A small dish on a rover's roof is raised and lowered by two servo actuators with parallel axes 155 mm apart, and this part links them. The lower actuator's output is 24 mm across with four M3 threads on a 16 mm circle. The upper actuator is 40 mm across and is held by its back, with four M3 threads on a 28 mm circle. On both circles the threads stand at 45° to the line between the axes. The actuators lie on opposite sides of the part. For transport the part swings down until it is level, and solar panels then close 28 mm above the lower axis. Someone may push sideways with 100 N at the upper axis. It stands outdoors; three a year.

Both actuators bolt to flat faces that are parallel, so a flat bar is enough. I laser cut it from 6 mm 6061 plate, and it needs no bends.

A push along the axes bends the bar across its thickness. At the edge of the lower output the lever is 143 mm, so the moment is 14.3 N m. The 20 × 6 section has 120 mm³, which gives 119 MPa, about half of the yield. At 4 mm thick it would be 268 MPa, with almost nothing left before the yield.

The ends widen to carry the actuators: 30 mm across below and 40 mm above, the same as the upper case. Folded level, that end reaches 20 mm above the axis, and 8 mm stays free under the panels. Radii of 10 mm blend the bar into both ends. The eight holes are 3.4 mm, clear for M3.

The part in FreeCAD (millimetres):

```python
"""Antenna post, drawn lying flat: the lower axis is at the origin, and x runs to the upper one. The lower actuator bolts on at z = 0, the upper one at z = 6."""

import FreeCAD as App
import Part
from FreeCAD import Vector
from math import cos, radians, sin, sqrt

SERVO_D = 40
SERVO_REAR_PCD = 28
SERVO_OUT_PCD = 16
POST_L = 155
POST_T = 6
CLEAR = {2: 2.4, 2.5: 2.9, 3: 3.4, 4: 4.5, 5: 5.5, 6: 6.6, 8: 9, 10: 11}


def circle_of(pcd, count, z, start=0):
    """Places on a bolt circle at height z."""
    return [Vector(pcd / 2 * cos(a), pcd / 2 * sin(a), z) for a in (radians(start + 360 * k / count) for k in range(count))]


def holes(shape, places, d, depth):
    return shape.cut([Part.makeCylinder(d / 2, depth, p, Vector(0, 0, -1)) for p in places])


def neck(x, r, side, half_width=10, fillet=10):
    """Start, middle and end of the upper fillet from the round end at x to the straight edge."""
    end = Vector(x, 0, 0)
    y = half_width + fillet
    centre = Vector(x + side * sqrt((r + fillet) ** 2 - y ** 2), y, 0)
    on_end = end + (centre - end) * (r / (r + fillet))
    on_edge = Vector(centre.x, half_width, 0)
    middle = (on_end - centre) + (on_edge - centre)
    middle.normalize()
    return on_end, centre + middle * fillet, on_edge


def below(p):
    return Vector(p.x, -p.y, p.z)


a0, a1, a2 = neck(0, 15, 1)
b0, b1, b2 = neck(POST_L, SERVO_D / 2, -1)
outline = Part.Wire([
    Part.Arc(a0, Vector(-15, 0, 0), below(a0)).toShape(),
    Part.Arc(below(a0), below(a1), below(a2)).toShape(),
    Part.LineSegment(below(a2), below(b2)).toShape(),
    Part.Arc(below(b2), below(b1), below(b0)).toShape(),
    Part.Arc(below(b0), Vector(POST_L + SERVO_D / 2, 0, 0), b0).toShape(),
    Part.Arc(b0, b1, b2).toShape(),
    Part.LineSegment(b2, a2).toShape(),
    Part.Arc(a2, a1, a0).toShape(),
])
post = Part.Face(outline).extrude(Vector(0, 0, POST_T))
post = holes(post, circle_of(SERVO_OUT_PCD, 4, POST_T, 45), CLEAR[3], POST_T)
post = holes(post, [Vector(POST_L, 0, 0) + p for p in circle_of(SERVO_REAR_PCD, 4, POST_T, 45)], CLEAR[3], POST_T)

result = post
Part.show(result)
```
